- Takes 450 A from a cabinet's minus bar to a fuse, crossing the plus pole on the way. 750 V between poles.
- Datum: chassis face y 0, front negative; chassis mid-width x 0; foot z 0.
- Cabinet bar: contact face x -113, M12 at y -80, z 648, bolted from the right.
- Fuse blade: contact face x 57, M10 at y -68, z 514, also bolted from the right.
- Moulded support behind: seat at y -56.6, 5.5 mm screws at (x,z) (-169,625.5) and (-133,580.5).
- Insulated stand-off: seat at y -85, centre (2,531), with a 10.6 mm spigot through the bar.
- The plus bar starts at x -42, front face y -60, z 513-715. Its tongue at x 26 reaches y -72 from z 599 up, and y -96 above z 668. Keep 15 mm of air.
- No access behind for holding nuts.
- 1,500 a year.

The two ends face the same way but lie 170 mm apart, with the plus pole between them. The bar starts flat on its support at y -60, steps forward at x -60, and crosses with its back at y -85. That gives 25 mm of air in front of the plus bar and 16 mm beside it. The crossing stays below z 550, clear of the plus tongue.

Copper 3.42 thick can be folded with a radius of one thickness. The crossing strip is 50 high and narrows to 31 towards the fuse: 31 x 3.42 = 106 mm², or 4.2 A/mm² at 450 A.

Since nobody can hold a nut behind, both contact flanges take pressed-in nuts, in 17 mm and 14 mm holes. The M12's centre keeps 16 mm to the flange tip and the M10's 14 mm to its nearest edge, so the copper doesn't bulge there. An 11 mm hole passes the spigot. The cabinet bar's flange has a further 10 mm hole at z 627. Its edge is 16 mm from the M12's centre, which that nut needs; 2 mm higher, the copper could bulge into the hole and loosen the nut's grip. Below the hole, 5 mm of copper remains. The blank is laser cut, folded, deburred and nickel plated for the joints.

The part in FreeCAD (millimetres):

```python
"""Minus feed bar."""

import FreeCAD as App
import Part
from FreeCAD import Vector

CU = 3.42
CLEAR = {4: 4.5, 4.8: 5.5, 5: 5.5, 5.5: 6, 6: 6.6, 10: 11}     # screw: its clearance hole
CLINCH = {4: (5.4, 7.9, 2, 0.9), 5: (6.4, 8.7, 2, 0.9), 6: (8.7, 11, 4, 0.9),   # PEM type S: hole, body, height, shank length
          8: (10.5, 12.7, 5.5, 1.4), 10: (14, 17.4, 7.5, 2.2), 12: (17, 20.6, 8.5, 3)}   # M10 keeps 13.5 from an edge, M12 16
HEIGHT = 770
SHORT = 25
FEED_Y = -60
CROSSING_Y = FEED_Y - SHORT - CU
SUPPORTS = [(-151, 603), (-11, 603)]
SUPPORT_HOLE = (18, 22.5)
SUPPORT_BOSSES = [(-s * SUPPORT_HOLE[0], s * SUPPORT_HOLE[1]) for s in (1, -1)]
BOSS_SCREWS = [[(x + dx, z + dz) for dx, dz in SUPPORT_BOSSES] for x, z in SUPPORTS]
CUP_HOLE = 11
FEED_CUP = (2, 531)
MINUS_FLANGE = -113
MINUS_NUT = (-80, 648)
FEED_TIP = -96
FUSE_BOLTS = 110
BLADE_T = 6
MINUS_FUSE = (60, -68, 459)
BLADE_REACH = 16                                 # a bar's flange runs so far past the bolt


def facing(y, points, d):
    """Drills through a sheet parallel to the face, at (x, z)."""
    return [Part.makeCylinder(d / 2, 8, Vector(x, y - 4, z), Vector(0, 1, 0)) for x, z in points]


def siding(x, points, d):
    """Drills through a sheet parallel to the sides, at (y, z)."""
    return [Part.makeCylinder(d / 2, 8, Vector(x - 4, y, z), Vector(1, 0, 0)) for y, z in points]


def bolt(fuse, end):
    """(y, z) of a fuse's upper (1) or lower (-1) bolt."""
    return fuse[1], fuse[2] + end * FUSE_BOLTS / 2


def seat(fuse):
    """x of the face on which a fuse's blades lie."""
    return fuse[0] - BLADE_T / 2


def prism(corners, direction):
    return Part.Face(Part.makePolygon(corners + corners[:1])).extrude(direction)


def fold(points, z):
    """A sheet with upright bends, from its outline in plan; a third number rounds that corner."""
    sheet = prism([Vector(p[0], p[1], z[0]) for p in points], Vector(0, 0, z[1] - z[0]))
    for x, y, r in (p for p in points if len(p) == 3):
        middle = Vector(x, y, sum(z) / 2)
        edge = min(sheet.Edges, key=lambda e: e.CenterOfMass.distanceToPoint(middle))
        sheet = sheet.makeFillet(r, [edge])
    return sheet


def trim(points, plane="XZ", reach=HEIGHT):
    if plane == "XZ":
        return prism([Vector(x, -reach, z) for x, z in points], Vector(0, 2 * reach, 0))
    return prism([Vector(-reach, y, z) for y, z in points], Vector(2 * reach, 0, 0))


jog = -60
x, low, top = seat(MINUS_FUSE), 500, 664
inner, outer = CU, 2 * CU
tip = MINUS_FUSE[1] + BLADE_REACH

crossing = fold([(-181, FEED_Y), (jog - CU / 2, FEED_Y, inner), (jog - CU / 2, CROSSING_Y, outer),
                 (x, CROSSING_Y, outer), (x, tip), (x - CU, tip), (x - CU, CROSSING_Y + CU, inner),
                 (jog + CU / 2, CROSSING_Y + CU, inner), (jog + CU / 2, FEED_Y + CU, outer),
                 (-181, FEED_Y + CU)], (low, 599))
flange = fold([(-181, FEED_Y), (MINUS_FLANGE - CU, FEED_Y, inner), (MINUS_FLANGE - CU, FEED_TIP),
               (MINUS_FLANGE, FEED_TIP), (MINUS_FLANGE, FEED_Y + CU, outer),
               (-181, FEED_Y + CU)], (599, top))

bar = crossing.fuse(flange).removeSplitter()
bar = bar.common(trim([(-134, low), (x, low), (x, 531), (27, 531), (27, 546), (23, 550), (-112, 550), (-121, 559),
                       (-121, 599), (MINUS_FLANGE, 599), (MINUS_FLANGE, top), (-151, top), (-155, top - 4),
                       (-155, 637), (-178, 637), (-181, 634), (-181, 550)]))
bar = bar.cut(trim([(FEED_TIP, 590), (-72, 590), (-72, 611), (-78, 617), (FEED_TIP, 617)], "YZ"))
bar = bar.cut(
    facing(FEED_Y, BOSS_SCREWS[0], CLEAR[5.5])
    + facing(CROSSING_Y, [FEED_CUP], CUP_HOLE)
    + siding(x, [bolt(MINUS_FUSE, 1)], CLINCH[10][0])
    + siding(MINUS_FLANGE, [MINUS_NUT], CLINCH[12][0])
    + siding(MINUS_FLANGE, [(MINUS_NUT[0], 627)], 10))      # its edge keeps 16 from the M12's centre

result = bar.removeSplitter()
Part.show(result)
```
